A hand-tightened lid is needed for the pesticide tank of a drone. Heights count up from the foot of the filler neck. The neck carries a 110 × 3 mm outside thread from 9 mm up to its rim at 20 mm; the rim spans 101 to 109 mm in diameter. A fixed ring round the neck ends at 8.5 mm, with lugs beyond 59.4 mm radius. A flat rubber gasket, 107.2 mm outside, 4.2 mm wide and 3 mm thick, must stay in the lid when it comes off. A snap-in breather with a 23 mm head fits a 9 mm hole in a 3 mm wall at the centre. Under that head, a strap 2 mm thick with an 18.6 mm eye keeps the lid from being lost, and must let it turn. Users wear wet gloves; the liquid may be any common spray mix. 500 a year.

Wet gloves, chemicals and a coarse thread point to moulded polypropylene, which resists spray mixes. At 500 a year I mould the bore plain and chase the thread on the lathe, so the mould needs no unscrewing core.

Twelve lobes round a 118 mm rim give the grip. The skirt starts at 9 mm, 0.5 mm above the ring. The thread runs to 18 mm, three full turns, with a relief behind it where the tool runs out.

The ceiling is at 22.5 mm. That squeezes the 3 mm gasket by 0.5 mm on the rim. The bore there is 106.7 mm, slightly less than the gasket, so it stays in the lid by its own spring.

The top is a shallow dome with a wall a little over 3 mm, stiff against hand pressure. An 18 mm boss, 2.6 mm high, stands at its centre. The strap's eye is 2 mm thick, so it turns freely under the breather's head. Three fields are sunk 1 mm into the dome, which leaves about 2.4 mm there.

CAD program (CadQuery, mm):

```python
"""Filler cap."""

import math
import cadquery as cq

DRAFT = 1


def polar(angle, along, across=0):
    c, s = math.cos(math.radians(angle)), math.sin(math.radians(angle))
    return (along * c - across * s, along * s + across * c)


def slope(angle):
    return math.tan(math.radians(angle))


NECK_THREAD = 110
NECK_PITCH = 3
FILLER_H = 20
CAP_D, CAP_FROM, CAP_WALL, CAP_LOBES, CAP_BOSS_D = 118, 9, 3, 12, 18
CAP_FLAT = 18
CAP_BOSS_H = 2.6
VENT_HOLE = 9
CAP_CORE, CAP_RELIEF = 106.8, 3.5  # the core of the thread, and the relief behind it
GASKET_D, GASKET_W, GASKET_T, GASKET_SQUEEZE = CAP_CORE + 0.4, 4.2, 3, 0.5
CAP_CEILING = FILLER_H + GASKET_T - GASKET_SQUEEZE
CAP_THREAD_TO = CAP_CEILING - 1.5 * NECK_PITCH
CAP_TOP = CAP_CEILING + CAP_WALL
CAP_CROWN = CAP_TOP + 9


def lathed(profile):
    """A profile of (radius, height) or (radius, height, rounding) revolved about the Z axis."""
    sketch = cq.Sketch().polygon([c[:2] for c in [*profile, profile[0]]])
    for x, y, rounding in [c for c in profile if len(c) == 3]:
        sketch = sketch.reset().vertices(cq.NearestToPointSelector((x, y, 0))).fillet(rounding)
    return cq.Workplane("XZ").placeSketch(sketch).revolve(360, (0, 0, 0), (0, 1, 0))


def evenly(count, first=0):
    return [first + 360 * k / count for k in range(count)]


def cap_dome(sunk=0):
    """The cap's upper side from the edge of its flat crown outward."""
    return [(CAP_FLAT, CAP_CROWN - sunk), (38, CAP_CROWN - 3 - sunk, 40), (CAP_D / 2 - 5, CAP_TOP - sunk)]


r, thread, boss_r, over, seat = CAP_D / 2, NECK_THREAD / 2, CAP_BOSS_D / 2, CAP_CROWN + 1, CAP_CROWN + CAP_BOSS_H


def grip(z, inset=0, rounding=5):
    """The lobed outline at height z, moved in by inset about fixed arc centres."""
    half = 180 / CAP_LOBES
    corner, valley = polar(8, r + 0.2), polar(half, r - 1.9)
    flank = math.degrees(math.atan2(corner[0] - valley[0], valley[1] - corner[1]))  # direction the flank faces

    def arc(point, to_centre, middle, radius, angles):
        dx, dy = polar(middle, to_centre)
        return [(point[0] + dx + x, point[1] + dy + y) for x, y in (polar(a, radius) for a in angles)]

    high = arc(corner, -rounding / math.cos(math.radians(flank / 2)), flank / 2, rounding - inset, (0, flank / 2, flank))
    low = [(x, -y) for x, y in reversed(high)]
    hollow = arc(valley, rounding / math.cos(math.radians(flank - half)), half, -rounding - inset, (flank, half, 2 * half - flank))

    arcs = [[polar(a, *point) for point in bend] for a in evenly(CAP_LOBES) for bend in (low, high, hollow)]
    start, middle, end = arcs[0]
    outline = cq.Workplane("XY", origin=(0, 0, z)).moveTo(*start).threePointArc(middle, end)
    for start, middle, end in arcs[1:]:
        outline = outline.lineTo(*start).threePointArc(middle, end)
    return outline.close().val()


body = cq.Workplane(obj=cq.Solid.makeLoft([grip(CAP_FROM), grip(CAP_CROWN, (CAP_CROWN - CAP_FROM) * slope(DRAFT))], True))
body = body.cut(lathed([(CAP_FLAT, over), *cap_dome(), (r + 2, CAP_TOP - 4), (r + 2, over)]))
body = body.union(cq.Workplane("XY", origin=(0, 0, CAP_CROWN)).circle(boss_r).extrude(CAP_BOSS_H, taper=DRAFT))

under = [(GASKET_D / 2 - GASKET_W - 0.3, CAP_CEILING), *cap_dome(CAP_WALL + 0.4)[1::-1], (boss_r - 2.3, CAP_CROWN - CAP_WALL - 0.4), (boss_r - 2.5, seat - CAP_WALL), (0, seat - CAP_WALL)]
core, relief = CAP_CORE / 2 - 0.06, CAP_THREAD_TO + CAP_RELIEF
body = body.cut(lathed([(0, CAP_FROM), (thread, CAP_FROM), (thread, relief), (core, relief), (core, CAP_CEILING), *under]))

# three sunk fields between spokes
fields = lathed([(CAP_FLAT, over), *cap_dome(1), (r - 5, over)])
fields = fields.intersect(lathed([(22, CAP_TOP), (r - 11, CAP_TOP), (r - 10, over), (21, over)]))
spoke = cq.Workplane("XY", origin=(0, 0, CAP_TOP - 1)).moveTo(r / 2, 0).rect(r, 17).extrude(over + 1 - (CAP_TOP - 1), taper=DRAFT)
for angle in evenly(3, -90):
    fields = fields.cut(spoke.rotate((0, 0, 0), (0, 0, 1), angle))
body = body.cut(fields)

vent = cq.Workplane("XY", origin=(0, 0, seat - CAP_WALL)).circle(VENT_HOLE / 2).extrude(CAP_WALL)
result = body.cut(vent)
```
